Over the motor and hydraulics in a grab's head goes a removable cover. It keeps rubble out, and a mechanic lifts it off by hand.

Along the head, measured rearward from the point where its top changes slope:

- The top is level in front of that point, up to a front wall 161 mm away, and falls 27 degrees behind it.
- Two cheeks stand beside it, with inner faces 340 mm apart.
- Two cross bars, 20 mm wide, lie under the cover: one 145 mm in front of the point, one 365 mm behind it along the slope. Each has two M12 threads, 110 mm apart.

No load rests on it, but small rubble falls on it and the machine shakes. Welded neighbours may be a millimetre or two out of place. 150 a year.

One sheet with one bend does it. I laser-cut 2 mm S355 and fold it 27 degrees on the brake, with a 3 mm inside radius. It weighs about 336 x 544 x 2 mm³ x 7.85 g/cm³ = 2.9 kg, which one hand can lift. Thicker sheet would dent less, but a dented cover still does its job and is quickly replaced.

The sheet is 336 mm wide, 2 mm clear of each cheek, and it stops 2 mm short of the front wall. With those gaps it drops in even if the welding has pulled the head a little.

Four holes match the M12 threads. A bar may be 2 mm out, so they are 12 + 2 x 2 = 16 mm wide; holes of 13.5 mm would give only 0.75 mm each way, and the bolts could miss their threads. Under each bolt head goes a wide wedge-locking washer pair, about 25 mm across. It reaches 12.5 mm from the bolt, which covers the hole even with the bolt 2 mm off centre (8 + 2 = 10 mm), and it keeps the bolt from shaking loose. The bars lie close to the two ends, and the rear edge runs 10 mm past its bar, so neither end can flap. Between them the sheet spans about half a metre, and the fold, 145 mm behind the front bar, stiffens it against drumming.

The part in build123d (millimetres):

```python
"""Cover. x runs rearward from the knee, z = 0 is the underside of the level part."""

from math import cos, radians, sin, tan
from build123d import *

def polar(r, angle, at=(0, 0)):
    return at[0] + r * cos(radians(angle)), at[1] + r * sin(radians(angle))


COUPLER_W = 338
COUPLER_PLAY = 1
WALL_Y = -333
WALL_LEAN = 4
COVER_H, COVER_T, COVER_R, COVER_KNEE, COVER_ANGLE, COVER_TAIL, COVER_GAP = 405, 2, 3, -200, 27, 385, 2
FRONT_BAR_Y = -345
REAR_BAR_AT = 365
COVER_SCREW_X = 55
COVER_HOLE = 16  # lets an M12 bolt sit 2 mm off centre; a wide washer pair covers it
CHEEK_IN = COUPLER_W / 2 + COUPLER_PLAY
COVER_FRONT = WALL_Y - (COVER_H - COVER_T) * tan(radians(WALL_LEAN)) + COVER_GAP


def cover_seats():
    return [Pos(FRONT_BAR_Y - COVER_KNEE, 0), Rot(0, COVER_ANGLE, 0) * Pos(REAR_BAR_AT, 0)]


with BuildPart() as cover:
    with BuildSketch(Plane.XZ):
        with BuildLine():
            FilletPolyline((COVER_FRONT - COVER_KNEE, 0), (0, 0), polar(COVER_TAIL, -COVER_ANGLE), radius=COVER_R)
            offset(amount=COVER_T, side=Side.LEFT)
        make_face()
    extrude(amount=CHEEK_IN - COVER_GAP, both=True)
    with Locations(cover_seats()), GridLocations(0, 2 * COVER_SCREW_X, 1, 2):
        Hole(COVER_HOLE / 2, 2 * COVER_T)

result = cover.part
```
